Design the small gear that a servo uses to tilt a camera. Distances along the shaft are from the servo's face.

- Servo shaft: 2.9 mm across with two flats 2.3 mm apart, 2.15 mm long, with a pilot in its end for a 1.2 × 4 mm screw. It turns 180° and gives at most 16 mN m.
- Driven gear: acetal, 20 teeth, module 0.6, 20° flanks, teeth thinned by 0.04 mm; it lies at 2.15 to 3.35 mm. Centre distance 12.3 mm.
- The driven gear must turn at least 185°.
- Side wall near the driven gear at 3.8 mm by the floor, leaning in to 3.6 mm by the upper teeth, and at 4.5 mm at the shaft; floor 7.1 mm under the shaft's axis.
- The gear is fitted last, from the side, in mesh, and must come off again.
- Indoor use, 60,000 a year.

The centre distance sets the tooth count: 2 × 12.3 / 0.6 = 41, less 20, leaves 21. The driven gear then turns 180 × 21/20 = 189°, which covers the 185°. The tip radius of 6.9 mm clears the floor by 0.2 mm.

The teeth are 1.2 mm wide, like the driven gear's, and thinned by 0.04 mm, so the pair has 0.08 mm of backlash. At 16 mN m the tooth force is 16/6.3 = 2.5 N. If one tooth takes it all at its tip, the root sees about 19 MPa, which PA6 carries. Nylon also runs well dry against acetal.

A hub of 5.3 mm diameter reaches back toward the servo, and its flatted bore takes the torque. The bore ends at the tooth disc, so the screw through the disc draws the gear against the shaft's end and fixes its position. The hub stops 0.2 mm short of the servo's face and can't rub.

It is injection moulded, with all the teeth in one mould half, and filled through the outer face.

The part in FreeCAD (millimetres):

```python
"""Pinion. The flats of the servo's shaft drive it, and a screw draws it onto the shaft's end; z runs outward from the servo's face."""

import math
import FreeCAD as App
import Part
from FreeCAD import Vector

DRAFT = 0.75
SLOPE = math.tan(math.radians(DRAFT))
MODULE = 0.6
PINION_TEETH = 21
BACKLASH = 0.04
GEAR_INNER = 9.15
GEAR_FACE = 1.2
SERVO_X = (-6.2, 7)
SPLINE_D, SPLINE_FLATS, SPLINE_LENGTH = 2.9, 2.3, GEAR_INNER - SERVO_X[1]
TINY_CLEAR_D = 1.4


def polar(r, angle, z=0):
    return Vector(r * math.cos(math.radians(angle)), r * math.sin(math.radians(angle)), z)


def peg(d, z0, z1):
    """A drafted round: d across at z0, narrowing toward z1."""
    length = abs(z1 - z0)
    return Part.makeCone(d / 2, d / 2 - SLOPE * length, length, Vector(0, 0, z0), Vector(0, 0, z1 - z0))


def involute(teeth, z=0):
    """A spur gear's outline with 20 degree flanks; one tooth stands on +x."""
    pitch = MODULE * teeth / 2
    base, tip, root = pitch * math.cos(math.radians(20)), pitch + MODULE, pitch - 1.25 * MODULE

    def roll(r):
        a = math.acos(min(base / r, 1))
        return math.tan(a) - a

    def half(r):
        return math.degrees((math.pi * MODULE / 2 - BACKLASH) / (2 * pitch) + roll(pitch) - roll(r))

    radii, edges = (root, pitch, tip), []
    for k in range(teeth):
        at, after = 360 * k / teeth, 360 * (k + 1) / teeth
        rising = [polar(r, at - half(r), z) for r in radii]
        falling = [polar(r, at + half(r), z) for r in radii[::-1]]
        edges += [
            Part.Arc(*rising).toShape(),
            Part.LineSegment(rising[-1], falling[0]).toShape(),
            Part.Arc(*falling).toShape(),
            Part.LineSegment(falling[-1], polar(root, after - half(root), z)).toShape(),
        ]
    return Part.Face(Part.Wire(edges))


def servo_spline(more=0):
    width = SPLINE_FLATS + 2 * more
    spline = Part.makeCylinder(SPLINE_D / 2 + more, SPLINE_LENGTH)
    return spline.common(Part.makeBox(width, 10, 10, Vector(-width / 2, -5, -5)))


pinion = involute(PINION_TEETH, SPLINE_LENGTH).extrude(Vector(0, 0, GEAR_FACE))
pinion = pinion.fuse(peg(SPLINE_D + 2.4, SPLINE_LENGTH, 0.2)).removeSplitter()
pinion = pinion.cut(servo_spline(0.02))
pinion = pinion.cut(peg(TINY_CLEAR_D + 0.03, 0, SPLINE_LENGTH + GEAR_FACE + 1))

result = pinion.removeSplitter()
Part.show(result)
```
